Two of these hold a guitar's tailpiece against the strings, and the owner turns them to set its height over a range of 4 mm. Each screws into an M8 x 1.25 sleeve, 23 mm deep, with a 14 mm flange. The tailpiece slides on from the side with a hook 7.6 mm wide in an ear 6 mm thick, and pulls sideways with 260 N, 5 mm above the ear's underside; above the ear, its bar ends 8.5 mm from the stud's axis. Hands rest on the visible end, so sweat and comfort count. The yearly need is 1,000.

The bending load calls for steel. Free-cutting bar is turned, slotted on a mill and plated.

The hook sits in a neck 7 mm across and 6.2 mm high, which leaves 0.2 mm over the ear. Below it, a collar 13 mm across and 1.5 mm thick carries the ear and rests on the sleeve's flange. Above it, the 15.5 mm head keeps the ear from lifting and clears the bar by 0.75 mm.

Raised 4 mm, the stud is loaded 10.5 mm above the sleeve: 260 x 10.5 / 26.6 mm³ = 103 MPa at the thread root, well within this steel's strength. The 18 mm shank still has 14 mm of thread engaged there. A relief 6.4 mm across lets the thread run out under the collar.

A slot 1.5 mm wide and 2 mm deep takes a screwdriver, and the head's rim is rounded for the hand.

The model, in FreeCAD:

```python
"""Tail stud."""

import FreeCAD as App
import Part
from FreeCAD import Vector
from math import radians, tan

DRILL_CONE = tan(radians(31))
STUD_THREAD = (8, 1.25)
STUD_L = 18
STUD_RELIEF = (6.4, 3)
STUD_COLLAR = (13, 1.5)
STUD_NECK = (7, 6.2)
STUD_HEAD = (15.5, 4.5)
STUD_SLOT = (1.5, 2)
STUD_RECESS = (4.5, 2.2)
STUD_TOP = STUD_COLLAR[1] + STUD_NECK[1] + STUD_HEAD[1]


def turned(*corners):
    """A round piece about z, from the corners (r, z) of its half section."""
    points = [Vector(r, 0, z) for r, z in corners]
    section = Part.Face(Part.makePolygon(points + points[:1]))
    return section.revolve(Vector(0, 0, 0), Vector(0, 0, 1), 360)


def drilled(d, depth):
    """A blind hole down from z = 0, with the drill's point."""
    return turned((0, 0), (d / 2, 0), (d / 2, -depth), (0, -depth - DRILL_CONE * d / 2))


def stud_shank():
    r, (relief, length) = STUD_THREAD[0] / 2, STUD_RELIEF
    return [(0, -STUD_L), (r - 0.8, -STUD_L), (r, 0.8 - STUD_L), (r, -length), (relief / 2, -length), (relief / 2, 0)]


def stud_blank():
    """The tailpiece's hook lies in the neck between collar and head."""
    (collar, low), (neck, gap), d = STUD_COLLAR, STUD_NECK, STUD_HEAD[0]
    rim = STUD_TOP - 1.2
    blank = turned(*stud_shank(), (collar / 2, 0), (collar / 2, low), (neck / 2, low), (neck / 2, low + gap), (d / 2, low + gap),
                   (d / 2, rim), (2, STUD_TOP), (0, STUD_TOP))
    # a circular edge is found by its centre
    edges = [e for e in blank.Edges
             if isinstance(e.Curve, Part.Circle) and abs(e.Curve.Center.z - rim) < 1e-6]
    return blank.makeFillet(1.5, edges)


slot_width, slot_depth = STUD_SLOT
slot = Part.makeBox(2 * STUD_HEAD[0], slot_width, slot_depth,
                    Vector(-STUD_HEAD[0], -slot_width / 2, STUD_TOP - slot_depth))

result = (
    stud_blank()
    .cut(slot)
    .cut(drilled(*STUD_RECESS).translated(Vector(0, 0, STUD_TOP)))
)
Part.show(result)
```
